A battery pack, 33 mm across and 295 g, must not rattle in an outdoor lamp or rest on bare metal. Four of your parts cushion it: two on the flat floor of a warm aluminium casting, two inside steel straps opposite. Each strap is 14 mm wide and flat for 32 mm across the pack.

The pack comes within 2 mm of the floor on one side and of the straps' flats on the other. The part has to stay where it is put while the battery is laid in, including upside down in the strap. The air inside ranges from -25 °C to somewhat above 60 °C. We need 240,000 a year.

Self-adhesive foam sheet, cut on a steel-rule die, sticks to floor or strap by itself and needs no tool beyond the cutting rule.

The sheet is 3 mm thick, so the 2 mm gap squeezes it by a third and the pack is held without play. Because the pack is round, it presses only where it comes within 3 mm of the metal, a band 2 x √(16.5² - 15.5²) = 11.3 mm wide. A pad 20 mm long covers that band with about 4 mm over at each end, which forgives careless placing. The width of 14 matches the strap. Corners are rounded to 1 mm.

The model, in CadQuery:

```python
"""Foam pad."""

import cadquery as cq

STRAP_W = 14
PAD_L = 20
PAD_T = 3
PAD_R = 1

pad = (
    cq.Workplane("XY")
    .rect(STRAP_W, PAD_L)
    .extrude(PAD_T)
    .edges("|Z")
    .fillet(PAD_R)
)

result = pad
```
